Wanted: the slide that links the pull cord of a prosthetic arm to the thumb's tendon, and that also limits how far the thumb closes. Take z down from the wrist block's lower face, y back from the cord's line.

The slide moves 3.3 mm and no more, between that face and the guide's foot at z 71.1. The guide has a dovetail groove behind y 6.55, for a tail 8.4 at the neck, 11.2 wide and 2.8 thick. There is 6.6 mm of room to either side of the cord's line.

The cord, 1.5 mm, pulls straight down with up to 200 N and has to end in a knot here. The tendon is tied to a separate wedge, 8 wide and 27 long, held by an M3 screw from the front at z 40.9. There it is 4.6 thick with its front at y −2.5. Its back slopes 5°, thicker toward the elbow, and it is shifted 4 mm down or 1 mm up. The tendon loops behind its upper end.

Length is the stop. Between the wrist block and the guide's foot lie 71.1 mm, so a slide 67.8 mm long moves 3.3 mm, and no other stop is needed.

At the lower end a lug 7 mm high has a 2 mm hole on the cord's line, and the knot sits on top of it. Above it runs the wedge's channel, 8.4 mm wide, its floor sloped at 5° so that an upward pull jams the wedge. The cheeks end 1 mm behind the wedge's front, so the screw's washer presses on the wedge and not on the slide.

From z 33.6 up only a thin spine is left behind. It makes room for the tendon's loop and still reaches the wrist block.

The weakest loaded section is at the screw's insert, about 60 mm²; 200 N gives some 3 MPa in tension. The cord runs about 4 mm in front of that section's middle, which adds up to about 10 MPa of bending. The slide is PETG, printed solid on its dovetail, so the pull runs along the layers.

The part in FreeCAD (millimetres):

```python
"""Thumb slide. Here z runs up toward the hand, with the wrist block's lower face at z = 215.6; the cord's line lies at x = 0, y = 17.5."""

import math
import FreeCAD as App
import Part
from FreeCAD import Vector

LEAD_IN = 0.4  # the mouths of the cord's hole are chamfered by half of this
SPIGOT_Z = 215.6
CORD_HOLE = 2
THUMB_PULL = 3.3  # the slide's stop holds the thumb where index and middle finger meet it
TENSION_Y = 17.5
SLIDE_W = 12
SLIDE_BACK = 23.8
TAB_W = 8
TAB_PLAY = 0.2
CLAMP_Z = 174.7
WEDGE_FRONT = 15
WEDGE_T = 4.6
WEDGE_SLOPE = 5
THUMB_SLIDE_FRONT, THUMB_SLIDE_TOP, SPINE_FRONT, KNOT_LUG = 16, 182, 21, (13.5, 7)  # the lug: its front and its height
DOVETAIL_NECK, DOVETAIL_W, DOVETAIL_T, DOVETAIL_LANDS = 8.4, 11.2, 2.8, (0.9, 0.5)  # the lands blunt the lip and the foot
FOOT_Z = (136.5, 144.5)
TENSIONER_SCREW = (3, 10, 5.7, 1.65)
TENSIONER_INSERT = (4, 5.7)


def tan(a):
    return math.tan(math.radians(a))


def block(x, y, z):
    """A box between the given limits."""
    return Part.makeBox(x[1] - x[0], y[1] - y[0], z[1] - z[0], Vector(x[0], y[0], z[0]))


def prism(points, direction):
    """The closed polygon through the points, extruded."""
    return Part.Face(Part.makePolygon(points + points[:1])).extrude(direction)


def slide_bar(front, top):
    # A bar on its dovetail, with the hole for its screw's insert
    half, foot = SLIDE_W / 2, FOOT_Z[1] + THUMB_PULL
    neck, wide = DOVETAIL_NECK / 2, DOVETAIL_W / 2
    flank = [
        (half, front),
        (half, SLIDE_BACK - (half - neck)),
        (neck, SLIDE_BACK),
        (neck, SLIDE_BACK + DOVETAIL_LANDS[0]),
        (wide, SLIDE_BACK + DOVETAIL_T - DOVETAIL_LANDS[1]),
        (wide, SLIDE_BACK + DOVETAIL_T),
    ]
    outline = flank + [(-x, y) for x, y in reversed(flank)]
    bar = prism([Vector(x, y, foot) for x, y in outline], Vector(0, 0, top - foot))
    # on the front of what the screw clamps, here the wedge
    hole = Part.makeCylinder(TENSIONER_INSERT[0] / 2, TENSIONER_SCREW[1] + 1, Vector(0, WEDGE_FRONT, CLAMP_Z), Vector(0, 1, 0))
    return bar.cut(hole)


def wedge_face(z):
    """The y of the slope on which the thumb's wedge lies."""
    return WEDGE_FRONT + WEDGE_T - (z - CLAMP_Z) * tan(WEDGE_SLOPE)


# The cord is knotted above its lug, the wedge lies in its sloping channel, and its spine stops on the wrist block
half, foot = SLIDE_W / 2, FOOT_Z[1] + THUMB_PULL
lug_top = foot + KNOT_LUG[1]
slide = slide_bar(KNOT_LUG[0], SPIGOT_Z)
slide = slide.cut(block((-half, half), (0, THUMB_SLIDE_FRONT), (lug_top, SPIGOT_Z)))
slide = slide.cut(block((-half, half), (0, SPINE_FRONT), (THUMB_SLIDE_TOP, SPIGOT_Z)))

channel = TAB_W / 2 + TAB_PLAY
profile = [(0, lug_top), *[(wedge_face(z), z) for z in (lug_top, THUMB_SLIDE_TOP)], (0, THUMB_SLIDE_TOP)]
slide = slide.cut(prism([Vector(-channel, y, z) for y, z in profile], Vector(2 * channel, 0, 0)))

slide = slide.cut(Part.makeCylinder(CORD_HOLE / 2, lug_top - foot, Vector(0, TENSION_Y, foot))).removeSplitter()
mouths = [e for e in slide.Edges if isinstance(e.Curve, Part.Circle) and abs(e.Curve.Radius - CORD_HOLE / 2) < 0.01]
slide = slide.makeChamfer(LEAD_IN / 2, mouths)

result = slide
Part.show(result)
```
